- Drives a carriage along a fixed toothed belt.
- Belt: T5, 25 wide, teeth 2.65 wide and 1.2 high. It wraps half the pulley, and its two strands leave parallel, 38.2 apart at the cords.
- Shaft: diameter 14, with a 5 x 5 x 20 key that stands 2 mm proud at the pulley's middle.
- The bearings' inner rings are 33 apart. A 3 mm guide flange stands between each ring and the pulley, and the whole stack is clamped endwise.
- Torque 3.8 N m peak, both directions; 1,000 rpm.
- The carriage must repeat within 0.1 mm.
- Indoor dust. 600 a year.

Strands 38.2 mm apart fix the pitch diameter, and 38.2 x π / 5 gives 24 teeth. Twelve are in mesh. Toothed 6061 bar can be bought, but only with the standard gaps, which are wider than those drawn here. So plain 6061 bar is turned to 37.3 mm, its 24 gaps are milled lengthwise with a cutter ground to their form, and the pulleys are sawn from it, faced, bored and broached.

The gaps are 2.75 mm wide, only 0.1 mm more than the belt's teeth, to keep backlash small for the 0.1 mm repeatability. Tips are rounded to 0.45 mm so that the teeth enter cleanly.

The width is 33 - 6 = 27 mm, which leaves the belt 2 mm of side play. Both faces are square to the bore within 0.05 mm, because they are clamped.

Peak torque puts 3.8 / 0.007 = 543 N on the key. Over 15 mm of straight key, 2 mm proud of the shaft, that is 18 MPa. Above the keyway 8 mm of metal remains under the teeth.

The model, in build123d:

```python
"""Pulley."""

import math
from build123d import *

LEAD_IN = 0.5
BELT_PITCH = 5
BELT_LAND = 0.43
TOOTH_FLANK = 20
GROOVE_W, GROOVE_H, TIP_R = 2.75, 1.3, 0.45  # close gaps, against backlash
TEETH, PULLEY_W, PULLEY_BORE = 24, 27, 14
PITCH_R = TEETH * BELT_PITCH / (2 * math.pi)
PULLEY_R = PITCH_R - BELT_LAND
PULLEY_KEY = (5, 20, 3, 2.3)


def symmetric(*half):
    return [*half, *[(-x, *rest) for x, *rest in reversed(half)]]


def outline(*points):
    """A closed polygon; a third value rounds that corner."""
    with BuildSketch() as sketch:
        with BuildLine():
            Polyline(*[p[:2] for p in points], close=True)
        make_face()
        for x, y, radius in (p for p in points if len(p) == 3):
            fillet(sketch.vertices().sort_by_distance((x, y, 0))[0], radius)
    return sketch.sketch


def tooth_form(width, height):
    """A belt tooth, or the gap for one. It stands on the land and points to -y."""
    tip = width / 2 - height * math.tan(math.radians(TOOTH_FLANK))
    return outline(*symmetric((tip, -height), (width / 2, 0), (width / 2, BELT_LAND)))


def rims(part, radius):
    return part.edges().filter_by(GeomType.CIRCLE).filter_by(lambda e: abs(e.radius - radius) < 1e-4)


def pulley_section():
    with BuildSketch() as section:
        Circle(PULLEY_R)
        with PolarLocations(PULLEY_R, TEETH):
            add(tooth_form(GROOVE_W, GROOVE_H), rotation=-90, mode=Mode.SUBTRACT)
        fillet([v for v in section.vertices() if math.hypot(v.X, v.Y) > PULLEY_R - 0.01], TIP_R)
    return section.sketch


with BuildPart() as pulley:
    extrude(pulley_section(), amount=PULLEY_W / 2, both=True)
    Hole(PULLEY_BORE / 2)
    chamfer(rims(pulley, PULLEY_BORE / 2), LEAD_IN)
    Box(PULLEY_BORE / 2 + PULLEY_KEY[3], PULLEY_KEY[0], PULLEY_W, align=(Align.MIN, Align.CENTER, Align.CENTER), mode=Mode.SUBTRACT)

result = pulley.part
```
